- Rear wall and step of a robot's tail cover; cooling air enters through it.
- Datum: the hull's rear face, its top rim and its centre line (near side negative).
- Deck above ends 138 mm ahead of the rear face, 232 mm up. Side plates close both ends, 470 mm apart inside.
- A box from y = -130 to 190 comes down from the deck and lands on the step, 13 mm ahead of the rear face, 102 mm up.
- Two whip antennas with M12 studs stand at the same height, 64 mm ahead, at y = -182.5 and 212.5.
- Inside, a warm-air duct fills y = 50 to 180. The fan's opening is 116 mm.
- An 18 mm drain nozzle sticks out rearward at y = -180, 28 mm up. The cover is lowered over it.
- Rubble and hose water.
- 40 a year.

Slope, step and rear wall follow each other in one line, so I fold them from a single 2 mm sheet of DC01 with two bends. The wall hangs 2 mm behind the hull and ends 3 mm above its rim.

Where the box comes through, the slope and the front of the step are cut away. The rest of the step still runs under the box's foot, so the two can be welded.

Air enters by 18 upright slots of 8 x 70 mm, together 98 cm2. The fan's opening has 106 cm2, so the slots hardly throttle it. The stretch behind the warm-air duct has none, or the fan's intake and its exhaust would share the wall.

The drain nozzle gets a slot of 24 mm that is open at the lower edge. A closed hole could not be lowered over it. The antennas have holes of 12.5 mm.

CAD program (build123d, mm):

```python
"""Tail ledge. x runs to the rear, z up: the hull's rear face lies at x = 616, the top of its rim at z = 374 and its centre line at y = 0."""

import math
from collections import defaultdict
from build123d import *

SIDES = (-1, 1)  # near, far
FORWARD = (-1, 0, 0)
FAR = (0, 1, 0)
HULL_Y = 235
RIM_T = 10
GASKET_T = 2
HULL_TOP = 364
LID_Z = HULL_TOP + RIM_T + GASKET_T
REAR_LID_T = 6
REAR_LID_TOP = LID_Z + REAR_LID_T
SHEET = 2
COOLER_AT = (442, 115)
DRAIN_AT = (590, -180)
FAN = (124, 116, 32)
DECK, SKIRT = 606, LID_Z + 1
TAIL_SEAM = 383
SEAM = 0.5
BEND_R, CORNER_GAP = 2, 0.2
TAIL_STEP = (478, 531)
TAIL_LEDGE = 474
BUSTLE_Y = (-130, 190)
TAIL_END = 618
ANTENNAS = [(552, (s * HULL_Y + y) / 2) for s, y in zip(SIDES, BUSTLE_Y)]  # each in the middle of its ledge


def polar(r, degrees, about=(0, 0)):
    return (about[0] + r * math.cos(math.radians(degrees)), about[1] + r * math.sin(math.radians(degrees)))


def bearing(a, b):
    return math.degrees(math.atan2(b[1] - a[1], b[0] - a[0]))


def outline(*corners, bevel=False):
    """A face from its corners; a third number rounds the corner, or bevels it."""
    runs = []
    for before, corner, after in zip(corners[-1:] + corners[:-1], corners, corners[1:] + corners[:1]):
        at = Vector(*corner[:2])
        if len(corner) < 3 or not corner[2]:
            runs.append([at])
            continue
        back, on = (Vector(*before[:2]) - at).normalized(), (Vector(*after[:2]) - at).normalized()
        half, r = math.radians(back.get_angle(on)) / 2, corner[2]
        leg = r if bevel else r / math.tan(half)
        crown = [] if bevel else [at + (back + on).normalized() * (r / math.sin(half) - r)]
        runs.append([at + back * leg, *crown, at + on * leg])
    return joined(runs)


def joined(runs):
    """A face from arcs (three points), bevels (two) and corners (one), with straight lines between them."""
    edges = []
    for run, following in zip(runs, runs[1:] + runs[:1]):
        if len(run) > 1:
            edges.append(Edge.make_three_point_arc(*run) if len(run) == 3 else Edge.make_line(*run))
        if (following[0] - run[-1]).length > 1e-6:
            edges.append(Edge.make_line(run[-1], following[0]))
    face = Face(Wire(edges))
    return face if face.normal_at().Z > 0 else -face


def wraps(circles):
    """For a band laid anticlockwise round circles (x, y, r; r < 0 is a hollow): each circle with the angles at which it arrives and leaves."""
    normals = [bearing(a, b) - math.degrees(math.acos((a[2] - b[2]) / math.dist(a[:2], b[:2]))) for a, b in zip(circles, circles[1:] + circles[:1])]
    return [(c, a, a + ((b - a) % 360 if c[2] >= 0 else -((a - b) % 360))) for c, a, b in zip(circles, normals[-1:] + normals[:-1], normals)]


def wrapped(*circles):
    """The face inside such a band."""
    return joined([[Vector(*polar(c[2], t, c)) for t in ((a, (a + b) / 2, b) if c[2] else (a,))] for c, a, b in wraps(circles)])


def oblong(x0, x1, y0, y1, r=0):
    return outline((x0, y0, r), (x1, y0, r), (x1, y1, r), (x0, y1, r))


def slot(a, b, width):
    return wrapped((*a, width / 2), (*b, width / 2))


CUT = Mode.SUBTRACT
ORIGIN = [(0, 0)]


def pad(faces, z0, z1, plane=Plane.XY, mode=Mode.ADD):
    """Extrudes one face or several between two heights over a plane."""
    faces = faces if isinstance(faces, list) else [faces]
    extrude([plane.offset(min(z0, z1)) * face for face in faces], abs(z1 - z0), dir=plane.z_dir, mode=mode)


def boss(d, z0, z1, at=ORIGIN, plane=Plane.XY, mode=Mode.ADD):
    pad([Face(Wire.make_circle(d / 2, Plane(origin=point))) for point in at], z0, z1, plane, mode)


def bore(d, z0, z1, at=ORIGIN, plane=Plane.XY):
    boss(d, z0, z1, at, plane, CUT)


def facet(corners, out):
    """The plane of a flat facet, its normal on the side of out."""
    points = [Vector(*c) for c in corners]
    normal = sum((a.cross(b) for a, b in zip(points, points[1:] + points[:1])), Vector()).normalized()
    return Plane(points[0], (points[1] - points[0]).normalized(), normal if normal.dot(Vector(*out)) > 0 else -normal)


def folded(facets, t=SHEET, r=BEND_R, beside=()):
    """Sheet folded from facets (corners, outward direction), t thick outward. Edges that two facets share are bends, or open corners
    where a box closes; those shared with a facet beside it are weld seams, set back where they lie in a valley."""
    planes = [facet(*f) for f in (*facets, *beside)]
    loops = [[Vector(*c) for c in f[0]] for f in (*facets, *beside)]
    loops = [loop if facet(loop, plane.z_dir).z_dir.dot(sum((a.cross(b) for a, b in zip(loop, loop[1:] + loop[:1])), Vector())) > 0 else loop[::-1] for loop, plane in zip(loops, planes)]
    sides = [list(zip(loop, loop[1:] + loop[:1])) for loop in loops]
    bends, plates, parent = defaultdict(list), [], {0: None}

    def neighbour(i, a, b):
        return next((j for j, other in enumerate(sides) if j != i and any((a - d).length + (b - c).length < 0.01 for c, d in other)), None)

    for i in (queue := [0]):  # each facet hangs on the first by one row of bends
        for j in (neighbour(i, *side) for side in sides[i]):
            if j is not None and j < len(facets) and j not in parent:
                parent[j] = i
                queue.append(j)
    for i in range(len(facets)):
        normal, lines = planes[i].z_dir, []
        for a, b in sides[i]:
            along, back = (b - a).normalized(), 0.0
            j = neighbour(i, a, b)
            angle = 0 if j is None else math.atan2(normal.cross(planes[j].z_dir).dot(along), normal.dot(planes[j].z_dir))
            is_bend = j in parent and (parent[i] == j or parent[j] == i)
            if is_bend or angle < 0:
                back = (r * is_bend + t * (angle < 0)) * math.tan(abs(angle) / 2)
            back += CORNER_GAP * (j in parent and not is_bend)
            lines.append((a + normal.cross(along) * back, along, j if is_bend else None, angle))
        points = [p + u * ((q - p).cross(v).dot(normal) / u.cross(v).dot(normal)) if u.cross(v).length > 1e-6 else q for (p, u, *_), (q, v, *_) in zip(lines[-1:] + lines[:-1], lines)]
        plates.append(Solid.extrude(Face(Wire.make_polygon(points)), normal * t))
        for k, ((_, along, j, angle), a, b) in enumerate(zip(lines, points, points[1:] + points[:1])):
            before, after = (along * t * (lines[(k + s) % len(lines)][2] is not None) for s in SIDES)  # a relief where two bends meet
            if j is not None:
                bends[min(i, j), max(i, j)].append((a + before, b - after, along, normal, angle))
    for (a, b, along, normal, angle), (c, d, *_) in bends.values():
        a, b = a + along * max(0, (d - a).dot(along)), b + along * min(0, (c - b).dot(along))
        edge = Face(Wire.make_polygon([a, b, b + normal * t, a + normal * t]))
        plates.append(Solid.revolve(edge, abs(math.degrees(angle)), Axis(a - normal * r, along) if angle > 0 else Axis(a + normal * (r + t), -along)))
    add(plates[0].fuse(*plates[1:], tol=1e-4) if len(plates) > 1 else plates[0])


def strip(section, y0, y1, t, r, outside=1):
    """Sheet folded to a section of (x, z) points, from y0 to y1; its thickness lies to the left of the way (outside=1) or the right."""
    folded([([(a[0], y0, a[1]), (b[0], y0, b[1]), (b[0], y1, b[1]), (a[0], y1, a[1])], (outside * (a[1] - b[1]), 0, outside * (b[0] - a[0]))) for a, b in zip(section, section[1:])], t, r)


DRAIN_PORT, DRAIN_NOSE = Plane((-14, 0, 20), FAR, FORWARD), (18, 46)
TAIL_X = TAIL_SEAM + SEAM
LEDGE_EDGE, AIR_SLOT = TAIL_STEP[1] + 20, 8
DUCT_Y = [COOLER_AT[1] + s * (FAN[0] / 2 + 3) for s in SIDES]

with BuildPart() as part:
    strip([(TAIL_STEP[0], DECK), (TAIL_STEP[1], TAIL_LEDGE), (TAIL_END, TAIL_LEDGE), (TAIL_END, SKIRT)], -HULL_Y, HULL_Y, SHEET, BEND_R)
    pad(oblong(TAIL_X, LEDGE_EDGE, *BUSTLE_Y), TAIL_LEDGE - 1, DECK + 5, mode=CUT)
    bore(12.5, TAIL_LEDGE, TAIL_LEDGE + SHEET, ANTENNAS)
    pad([slot((y, 394), (y, 456), AIR_SLOT) for y in range(-154, 225, 14) if not DUCT_Y[0] - AIR_SLOT < y < DUCT_Y[1] + AIR_SLOT], TAIL_END, TAIL_END + SHEET, Plane.YZ, CUT)  # air inlet
    pad(slot((DRAIN_AT[1], SKIRT), (DRAIN_AT[1], REAR_LID_TOP + DRAIN_PORT.origin.Z), DRAIN_NOSE[0] + 6), TAIL_END, TAIL_END + SHEET, Plane.YZ, CUT)

result = part.part
```
